The spring balancer of a keg-handling robot swings between two cast ears, on one of these pins at each side.

- Datum: the ear's outer face, depths inward. The ear is 42 mm thick with a 45 mm bore. Its face is machined 100 mm across, with four M8 threads on a 74 mm circle.
- Next comes a gap of 2.5 mm with a 2 mm shim in it, then a plain bush in the balancer, 45 mm bore and 20 mm long. Behind the bush there is 1 mm of free depth.
- The springs pull 24.2 kN at most, shared equally by the two pins.
- The balancer rocks about 24° each way with every stroke of the arm.
- The pin goes in from outside once the balancer hangs in place, and must come out the same way.
- The bush must be greased from outside without dismantling.
- Wet hall; 4,000 a year.

Each pin carries 12.1 kN in the middle of the bush, 12.5 mm beyond the ear. That bends it with 151 N m, only 17 MPa in a 45 mm shank. The bush sees 12,100 / (45 × 20) = 13 MPa. So the bores set the diameter, and strength is not in question.

The shank measures 44.96 mm and slides in by hand. Its 64 mm length passes ear and shim and ends 0.5 mm short of the bush's inner end. A 96 × 8 mm flange in one piece with it closes the ear's face. Four M8 screws through the flange stop the pin from turning or creeping out, so all rocking happens in the bush.

A 6.8 mm hole runs along the axis, with an M8 thread for a grease nipple at the flange. Grease leaves at the inner end, fills the space behind the bush and works outward through it, taking dirt along.

The pin is turned from tempered 42CrMo4 bar, so nothing is heat-treated afterwards, and blackened.

The part in FreeCAD (millimetres):

```python
"""Trunnion pin."""

import math
import FreeCAD as App
import Part
from FreeCAD import Vector

SLIP = 0.04  # play of a running or sliding fit, off the shaft
PITCH = {4: 0.7, 5: 0.8, 6: 1, 8: 1.25, 10: 1.5, 12: 1.75, 16: 2, 20: 2.5, 33: 2}
CLEAR = {4: 4.5, 5: 5.5, 6: 6.6, 8: 9, 10: 11, 12: 13.5, 16: 17.5, 20: 24}


def ring(count, circle, start=0.0):
    """Points spaced evenly on a bolt circle."""
    return [polar(circle / 2, start + 360 * k / count) for k in range(count)]


def polar(radius, angle):
    return radius * math.cos(math.radians(angle)), radius * math.sin(math.radians(angle))


EAR_Y = (-25, 30, 370, 412)
TRUNNION_SHIM = (45, 55, 2)  # DIN 988, chosen at fitting to suit the cast cheeks
PIN_D = 45
PIN_SCREWS = ring(4, 74, 45)
BUSH = (45, 50, 20)


def barrel(d, start, end):
    return Part.makeCylinder(d / 2, end - start, Vector(0, 0, start))


def rims(shape, *levels):
    """The circular edges at the given heights."""
    return [e for e in shape.Edges
            if isinstance(e.Curve, Part.Circle) and any(abs(e.Curve.Center.z - z) < 1e-6 for z in levels)]


EAR_T = EAR_Y[3] - EAR_Y[2]
PIN_FLANGE = 8
PIN_LENGTH = EAR_T + TRUNNION_SHIM[2] + BUSH[2]


def make_trunnion_pin():
    pin = barrel(PIN_D - SLIP, -PIN_LENGTH, 0)
    pin = pin.makeChamfer(1, rims(pin, -PIN_LENGTH))
    flange = barrel(96, 0, PIN_FLANGE)
    flange = flange.makeChamfer(1, rims(flange, 0, PIN_FLANGE))
    body = pin.fuse(flange).removeSplitter()

    tools = [Part.makeCylinder(CLEAR[8] / 2, PIN_FLANGE + 2, Vector(x, y, -1)) for x, y in PIN_SCREWS]
    # grease goes through to the bush
    tap_drill = round(8 - PITCH[8] + 0.01, 1)
    thread = barrel(8, PIN_FLANGE - 12, PIN_FLANGE + 1)
    tools.append(thread.fuse(barrel(tap_drill, -PIN_LENGTH - 1, PIN_FLANGE - 12)))
    return body.cut(tools)


result = make_trunnion_pin()
Part.show(result)
```
